A spring housing swings between two cast ears, on one of your pins at each side. Measure inward from the ear's outer face. The ear is 38 mm thick with a 56 mm bore, and its face is about 110 mm across, with four M6 threads on a 70 mm circle.

The housing carries a bronze washer with its face at 42 mm, a 40 mm lip seal from 45 to 49 mm, and a needle bearing of 40 mm bore from 49 to 69 mm. It is closed at 69 mm. The rollers run straight on the pin. The two pins also keep the housing in the middle, with a little float.

Each carries 13 kN while swinging slowly. The bearing must be greased from outside, through an M8 nipple. We need 6,000 a year.

Since the rollers run on the pin itself, it needs a hard skin. I turn it from 42CrMo4, induction harden the 40 mm journal, and grind journal and shoulder.

The 56 mm shoulder fills the ear's bore and ends at 41.8 mm, which leaves 0.2 mm of float before the bronze washer. The journal is 26 mm long and stops 1.2 mm short of the closed end. From its root to the bearing's middle is about 17 mm, so 13 kN would bend a plain journal with 36 MPa. A grinding wheel can't reach into a sharp corner at that root, so the journal has a relief there, 2 mm wide and 0.2 mm deep: it ends at 43.8 mm, clear of the seal, and raises the stress only to 37 MPa. The shoulder has the same relief under the head, and still bears on 36 mm of the ear's bore.

A 94 mm head, 10 mm thick, takes four M6 screws with sunk heads. They only keep the pin in, as the load goes into the bore. Grease enters at the M8 thread in the head and runs through a 6.8 mm hole to the journal's end, behind the bearing. The pin is blackened against rust.

The model, in CadQuery:

```python
"""Trunnion pin. z = 0 is the journal's inner end, and z runs outward to the head; the ear's outer face lies at z = 67.8."""

import cadquery as cq

LEAD_IN = 0.5
SNUG = 0.01
TAP_DRILL = {3: 2.5, 4: 3.3, 5: 4.2, 6: 5, 8: 6.8, 10: 8.5, 12: 10.2, 16: 14, 20: 17.5, 24: 21}
CLEAR = {3: 3.4, 4: 4.5, 5: 5.5, 6: 6.6, 8: 9, 10: 11, 12: 13.5, 16: 17.5, 20: 24}
SCREW_HEAD = {3: (5.5, 2.5), 4: (7, 3), 5: (8.5, 4), 6: (10, 5), 8: (13, 6), 10: (16, 8), 12: (18, 10), 16: (24, 14), 20: (30, 17)}  # ISO 4762
EAR_GAP = 174
EAR_T = 38
PIN_D, PIN_SHOULDER, PIN_HEAD, PIN_HEAD_T = 40, 56, 94, 10
TRUNNION_SEAT = 167.5
TRUNNION_WASHER = (40.2, 66, 2.5)
RELIEF = (0.4, 2)  # off the diameter, and width: the grinding wheel runs out into it
PIN_GRIP = 4

journal_r = (PIN_D - SNUG) / 2
shoulder_r = (PIN_SHOULDER - SNUG) / 2
head_r = PIN_HEAD / 2
shoulder_z = 26
head_z = shoulder_z + EAR_GAP + EAR_T - TRUNNION_SEAT - TRUNNION_WASHER[2] - 0.2
total = head_z + PIN_HEAD_T

pin = (
    cq.Workplane("XZ")
    .polyline([
        (0, 0),
        (journal_r - LEAD_IN, 0),
        (journal_r, LEAD_IN),
        (journal_r, shoulder_z - RELIEF[1]),
        (journal_r - RELIEF[0] / 2, shoulder_z - RELIEF[1]),
        (journal_r - RELIEF[0] / 2, shoulder_z),
        (shoulder_r - LEAD_IN, shoulder_z),
        (shoulder_r, shoulder_z + LEAD_IN),
        (shoulder_r, head_z - RELIEF[1]),
        (shoulder_r - RELIEF[0] / 2, head_z - RELIEF[1]),
        (shoulder_r - RELIEF[0] / 2, head_z),
        (head_r - LEAD_IN, head_z),
        (head_r, head_z + LEAD_IN),
        (head_r, total - LEAD_IN),
        (head_r - LEAD_IN, total),
        (0, total),
    ])
    .close()
    .revolve(360, (0, 0), (0, 1))
)

# Holes for sunk heads
pin = (
    pin.faces(">Z")
    .workplane(origin=(0, 0, 0))
    .polarArray(35, 45, 360, 4)
    .cboreHole(CLEAR[6], SCREW_HEAD[6][0] + 2, PIN_HEAD_T - PIN_GRIP)
)

# A way for the grease from the nipple: right through this pin to its end
result = (
    pin.faces(">Z")
    .workplane(origin=(0, 0, 0))
    .cboreHole(TAP_DRILL[8], 8, 8)
)
```
